The left end wall of a hutch stands on a desk's slab on 3 mm pads and is 891 mm high. Measure up from its lower end and back from its front edge. A 19 mm face frame covers the front edge; a 19 mm top panel, 319 mm deep, butts against the inner face with its upper side at 891 mm. An 18 mm cupboard floor, which may run 0.8 mm thick, has its top at 368 mm and carries 150 N. A shelf with the same load rests on 5 mm pins, 35 and 272 mm back, with its top near 580 mm. A back rail, 19 mm thick and 71 mm high, meets the inner face at the lower end, centred 297.5 mm back, and 12 mm planks close the back behind it. Two M6 bolts rise 45 mm into the lower end, 65 and 225 mm back, and each may pull with 370 N. The home is heated; 40 a year.

Three oak boards are edge-glued to 319 x 19 mm, then routed and drilled. The depth covers the outer edge of the row of back planks.

The bolts decide the lower end. Wood screws in end grain would loosen, so each bolt threads into a 10 mm steel cross dowel, 36 mm up. Below the dowel, about 61 mm² of oak takes 370 N at 6 MPa. The 7 mm bolt bores are 52 mm deep, clear of the bolt tips. The cross dowels' holes enter from the outer face and stop 4 mm short of the inner one.

The cupboard floor sits in a housing 6 mm deep and 18.8 mm wide, which accepts a thick sheet and leaves 13 mm of wall. Each pin position has three holes, 32 mm apart, for resetting the shelf. Top, back rail and face frame are located by 8 mm dowels: 12 mm deep in the inner face, so they do not break through, and 20 mm deep in the front edge.

The model, in FreeCAD:

```python
"""Left hutch side, drawn at its height above the floor: its lower end lies at z = 785, its front edge at y = 0."""

import FreeCAD as App
import Part
from FreeCAD import Vector

T = 19
PLY = 18
HOUSING = 6
PLY_FIT = 0.8  # play of a groove for plywood, which may run that much over its thickness
PLANK_T = 12
DOWEL_D = 8
FACE_BORE = 12
LONG_BORE = 20
BOLT_CLEAR = 7
BARREL_L = 10
BARREL_BORE = 10.2
BARREL_UP = 36
BOLT_BORE = 52
PIN_D = 5
PIN_BORE = 10
PIN_PITCH = 32
PIN_SET = 35
LEDGE_UP = 4.5
DEPTH = 678
SLAB_Z = 782
HEIGHT = 1676
HUTCH_Y = 340
GLIDE_H = 3
HUTCH_Z = SLAB_Z + GLIDE_H
BACK_Y = DEPTH - PLANK_T
CASE_D, PARTITION_D = DEPTH - HUTCH_Y - T, BACK_Y - HUTCH_Y - T
CUPBOARD_RAIL = (1105, 1153)
BACK_RAIL = (HUTCH_Z, 856)
HUTCH_SHELF_Z = 1365
LONG_DOWEL_Z = (850, 1230, 1590)
TOP_DOWEL_Y = (50, 150, 250)
HUTCH_BOLT_Y = (65, 225)


def about(size, middle=0):
    return middle - size / 2, middle + size / 2


def width(edges):
    return edges[1] - edges[0]


def quarters(edges):
    """Where the two dowels of a rail lie."""
    return about(width(edges) / 2, sum(edges) / 2)


def pin_row(shelf_z):
    return [shelf_z - PLY - LEDGE_UP + k * PIN_PITCH for k in (0, -1, 1)]


def bores(points, direction, diameter, depth):
    return [Part.makeCylinder(diameter / 2, depth, point, direction) for point in points]


FLOOR_HOUSING = (CUPBOARD_RAIL[1] - PLY, CUPBOARD_RAIL[1] + PLY_FIT)
HUTCH_PIN_Y = (PIN_SET, PARTITION_D - PIN_SET)
NAILER_Y = PARTITION_D - T / 2

# three edge-glued boards as one piece
side = Part.makeBox(T, CASE_D, HEIGHT - HUTCH_Z, Vector(-T / 2, 0, HUTCH_Z))

# The floor's housing
side = side.cut(
    Part.makeBox(T, CASE_D, width(FLOOR_HOUSING), Vector(T / 2 - HOUSING, 0, FLOOR_HOUSING[0]))
)

# Shelf pins and the dowels of the front edge
pins = [Vector(T / 2, y, z) for y in HUTCH_PIN_Y for z in pin_row(HUTCH_SHELF_Z)]
front_dowels = [Vector(0, 0, z) for z in LONG_DOWEL_Z]
side = side.cut(
    bores(pins, Vector(-1, 0, 0), PIN_D, PIN_BORE)
    + bores(front_dowels, Vector(0, 1, 0), DOWEL_D, LONG_BORE)
)

# Dowels of the top and the back rail
face_dowels = [Vector(T / 2, y, HEIGHT - T / 2) for y in TOP_DOWEL_Y]
face_dowels += [Vector(T / 2, NAILER_Y, z) for z in quarters(BACK_RAIL)]
side = side.cut(bores(face_dowels, Vector(-1, 0, 0), DOWEL_D, FACE_BORE))

# Barrel nuts and their bolts
barrels = [Vector(-T / 2, y, HUTCH_Z + BARREL_UP) for y in HUTCH_BOLT_Y]
bolts = [Vector(0, y, HUTCH_Z) for y in HUTCH_BOLT_Y]
side = side.cut(bores(barrels, Vector(1, 0, 0), BARREL_BORE, (T + BARREL_L + 1) / 2))
side = side.cut(bores(bolts, Vector(0, 0, 1), BOLT_CLEAR, BOLT_BORE))

result = side
Part.show(result)
```
